A drone's camera frame rolls 30° each way on this shaft, driven by a servo of 0.45 N m peak; 100 are needed a year. Positions count backward from the front face of the frame's 3 mm plate, which has an 8.1 mm bore and three 2.8 mm screw holes, evenly spaced at 8.5 mm radius. Two 688 bearings (8 x 16 x 5, inner ring 10.6 mm across) sit at 9 to 14 mm and 22 to 27 mm, and a spring washer and spacer behind the second, 2.3 mm together, must be held with 20 N. From 32 mm a clamping coupler offers a bore 9.5 mm deep, with a flat 3.5 mm from the axis and a screw head 1.65 mm high at its bottom. The camera load of 12 N acts 35 mm ahead of the plate.

Round seats on one axis mean turning, and aluminium 6061 is enough: at the front bearing 12 N × 46.5 mm bends an 8 mm section to 11 MPa.

A 3 mm pilot centres the plate. Behind it a flange, 24 mm across and 5 mm thick, takes three M2.5 threads. A shoulder of 10.4 mm then meets only the bearing's inner ring.

The front journal is 8.005 mm, for a light press. Past it the shaft drops to 7.99 mm, so the rear bearing can slide and the spring washer can take up the play. A groove at 29.3 mm holds the clip that keeps the spring compressed.

The shaft ends at 39 mm, 7 mm into the coupler and clear of the screw head, so it finds its own depth and puts no thrust on the servo. A milled flat, 7.5 mm long, carries the torque.

The part in build123d (millimetres):

```python
"""Roll shaft. From z = 0: the pilot for the roll plate, the flange, the front bearing's journal, the length that the rear one slides on, the clip's groove, and the flat for the coupling."""

import math
from build123d import *

ROLL_PLATE_T = 3
FLANGE_D, FLANGE_T, FLANGE_SCREW_R, FLANGE_SCREWS = 24, 5, 8.5, (90, 210, 330)
ROLL_SHAFT_D, ROLL_SHOULDER, ROLL_SHAFT_L, ROLL_FLAT = 8, (10.4, 1), 39, (3.5, 7.5)  # the flat's distance from the axis, and its length
JOURNAL_D = 8.005
SLIDING_D = 7.99
MOUTH = 0.3
HOUSING_T = 18
HOUSING_Y = ROLL_PLATE_T + FLANGE_T + ROLL_SHOULDER[1]
ROLL_BEARING = (8, 10.6, 16, 5)
WAVE_WASHER = (ROLL_SHOULDER[0], 8.2, 0.8)  # outside, bore and fitted height; 1.5 high when free
BEARING_SPACER = (ROLL_SHOULDER[0], ROLL_SHAFT_D + 0.1, 1.5)
E_CLIP, E_CLIP_GROOVE = (14, 7, 0.9), 0.95  # DIN 6799
E_CLIP_Y = HOUSING_Y + HOUSING_T + WAVE_WASHER[2] + BEARING_SPACER[2]
UP = (Align.CENTER, Align.CENTER, Align.MIN)


def polar(radius, angle):
    return radius * math.cos(math.radians(angle)), radius * math.sin(math.radians(angle))


def section(*points):
    """The half section (radius, z) of a turned piece."""
    with BuildSketch(Plane.XZ, mode=Mode.PRIVATE) as half:
        with BuildLine():
            Polyline(*points, close=True)
        make_face()
    return half.sketch


JOURNAL_END = HOUSING_Y + ROLL_BEARING[3] + 1
FLANGE_HOLES = [polar(FLANGE_SCREW_R, -a) for a in FLANGE_SCREWS]

r, journal, sliding, shoulder, groove = ROLL_SHAFT_D / 2, JOURNAL_D / 2, SLIDING_D / 2, ROLL_SHOULDER[0] / 2, E_CLIP[1] / 2
front, back = ROLL_PLATE_T, ROLL_PLATE_T + FLANGE_T
with BuildPart() as shaft:
    revolve(section((0, 0), (r - 0.4, 0), (r, 0.4), (r, front), (FLANGE_D / 2, front), (FLANGE_D / 2, back), (shoulder, back), (shoulder, HOUSING_Y), (journal, HOUSING_Y),
                    (journal, JOURNAL_END), (sliding, JOURNAL_END + 1), (sliding, E_CLIP_Y), (groove, E_CLIP_Y), (groove, E_CLIP_Y + E_CLIP_GROOVE), (sliding, E_CLIP_Y + E_CLIP_GROOVE),
                    (sliding, ROLL_SHAFT_L - MOUTH), (sliding - MOUTH, ROLL_SHAFT_L), (0, ROLL_SHAFT_L)), Axis.Z)
    with Locations((0, -ROLL_FLAT[0], ROLL_SHAFT_L)):
        Box(ROLL_SHAFT_D, ROLL_SHAFT_D, ROLL_FLAT[1], align=(Align.CENTER, Align.MAX, Align.MAX), mode=Mode.SUBTRACT)
    with Locations(*[(*p, front) for p in FLANGE_HOLES]):  # M2.5 through
        Cylinder(1.25, FLANGE_T, align=UP, mode=Mode.SUBTRACT)

result = shaft.part
```
